Each row of a gripper grid ends in a slider that joins two 12 mm shafts to a cam follower and runs on two small rail carriages; neighbours close up to 23 mm pitch, and 720 are made a year. Heights are from the follower's axis and depths from the carriages' mounting face: the carriages are 20 mm wide, centred at ±25 mm, each with two M3 threads 15 mm apart and 3 mm deep; the upper shaft, tapped M6, is at 59 mm with its end 9 mm in front, and the lower, at 7 mm, is tapped M6 and held at one end of the row and free lengthwise at the other. The follower, with a 4 mm shank and M4 thread, seats 15 mm behind the face through a slot 12 mm high, its roller's middle is 3.5 mm further in, and a jam loads it with 910 N along the rail.

The 23 mm pitch sets the width: 22.5 mm, leaving 0.5 mm between neighbours. I mill the slider from 6061 bar, 14 mm thick and 109 mm tall, and anodise it black.

A boss 10 mm high carries the follower in a reamed 4 mm bore with M4 behind it. At its root the jam gives 910 × 18.5 / (10 × 22.5² / 6) = 20 N/mm², which is low for this alloy.

Both shafts sit in 12.01 mm seats 5 mm deep. The upper one is drawn in by an M6 screw from behind, and its seat's floor is held to ±0.02 mm because it sets the span between the rails. The lower seat has an M6 thread for a stud, unused at the free end.

Four M3 screws hold the carriages, with 5.3 mm under their heads, so an 8 mm screw stops short of the thread's 3 mm depth. A 2 mm ledge rests on the lower carriage and squares the slider.

The part in FreeCAD (millimetres):

```python
"""Row slider."""

import math
import FreeCAD as App
import Part
from FreeCAD import Vector

SEAT_BORE = 12.01
SHAFT_SCREW = 6
ROW_LEVELS = (59, 7)
LEAD_IN = 0.5
PITCH = {3: 0.5, 4: 0.7, 5: 0.8, 6: 1, 12: 1, 15: 1}
TAP_DRILL = {3: 2.5, 4: 3.3, 5: 4.2, 6: 5, 12: 11}
CLEAR = {3: 3.4, 4: 4.5, 5: 5.5, 6: 6.6}
COUNTERBORE = {3: 6.2, 4: 8, 5: 10, 6: 11}
DRILL_POINT = 140
TAP_ROOM = 3
RAIL_LEVELS = (25, -25)
CARRIAGE_W = 20
CARRIAGE_HOLES = (-7.5, 7.5)
SLIDER_SCREWS = [level + hole for level in RAIL_LEVELS for hole in CARRIAGE_HOLES]
SLIDER_W, SLIDER_T, SLIDER_TOP, SLIDER_FOOT = 22.5, 14, 72, -37
SEAT_DEPTH, SHAFT_SCREW_SINK, CARRIAGE_SCREW_GRIP = 5, 6, 5.3
BOSS_H, BOSS_L = 10, 15  # the follower's whole roller stands in the groove
FOLLOWER_BORE_DEPTH, FOLLOWER_THREAD_DEPTH = 4.1, 9.5  # 4 H7 for the plain shank of a CFS4, then M4
LEDGE_Z, LEDGE_L = RAIL_LEVELS[1] + CARRIAGE_W / 2, 2  # rests on the lower carriage's ground side, which squares the slider


def drill(body, points, normal, d, depth, pointed=False):
    """Holes in the body; a blind one ends in the drill's point."""
    for p in points:
        body = body.cut(Part.makeCylinder(d / 2, depth, p, -normal))
        if pointed:
            tip = d / 2 / math.tan(math.radians(DRILL_POINT / 2))
            body = body.cut(Part.makeCone(d / 2, 0, tip, p - normal * depth, -normal))
    return body


def tap_blind(body, points, normal, size, depth, room=TAP_ROOM):
    """Blind threads, drilled some pitches deeper."""
    body = drill(body, points, normal, TAP_DRILL[size], depth + room * PITCH[size], pointed=True)
    return drill(body, points, normal, size, depth)


def lead_in(body, points, normal, d):
    """Chamfers on the mouths of bores."""
    for p in points:
        body = body.cut(Part.makeCone(d / 2 + LEAD_IN, d / 2 - LEAD_IN, 2 * LEAD_IN, p, -normal))
    return body


REAR = Vector(0, 1, 0)
FRONT = Vector(0, -1, 0)

levels = ROW_LEVELS

# side profile, as (Y, Z): plate, ledge and boss
profile = [
    (-SLIDER_T, SLIDER_FOOT),
    (0, SLIDER_FOOT),
    (0, LEDGE_Z),
    (LEDGE_L - LEAD_IN, LEDGE_Z),
    (LEDGE_L, LEDGE_Z + LEAD_IN),
    (LEDGE_L, -BOSS_H / 2),
    (BOSS_L, -BOSS_H / 2),
    (BOSS_L, BOSS_H / 2),
    (0, BOSS_H / 2),
    (0, SLIDER_TOP),
    (-SLIDER_T, SLIDER_TOP),
]
outline = Part.makePolygon([Vector(-SLIDER_W / 2, y, z) for y, z in profile + profile[:1]])
body = Part.Face(outline).extrude(Vector(SLIDER_W, 0, 0))

seats = [Vector(0, -SLIDER_T, z) for z in levels]
body = drill(body, seats, FRONT, SEAT_BORE, SEAT_DEPTH)
body = lead_in(body, seats, FRONT, SEAT_BORE)

screws = [Vector(0, -SLIDER_T, z) for z in SLIDER_SCREWS]
body = drill(body, screws, FRONT, CLEAR[3], SLIDER_T)
body = drill(body, screws, FRONT, COUNTERBORE[3], SLIDER_T - CARRIAGE_SCREW_GRIP)

screwed = [Vector(0, LEDGE_L, levels[0])]
body = drill(body, screwed, REAR, CLEAR[SHAFT_SCREW], LEDGE_L + SLIDER_T)
body = drill(body, screwed, REAR, COUNTERBORE[SHAFT_SCREW], LEDGE_L + SHAFT_SCREW_SINK)

body = drill(body, [Vector(0, BOSS_L, levels[1])], REAR, CLEAR[SHAFT_SCREW], BOSS_L)  # room for the tap, along the boss
body = drill(body, [Vector(0, 0, levels[1])], REAR, SHAFT_SCREW, SLIDER_T)
body = drill(body, [Vector(0, BOSS_L, 0)], REAR, 4, FOLLOWER_BORE_DEPTH)  # reamed
body = tap_blind(body, [Vector(0, BOSS_L - FOLLOWER_BORE_DEPTH, 0)], REAR, 4, FOLLOWER_THREAD_DEPTH - FOLLOWER_BORE_DEPTH)
body = lead_in(body, [Vector(0, BOSS_L, 0)], REAR, 4)

result = body.removeSplitter()
Part.show(result)
```
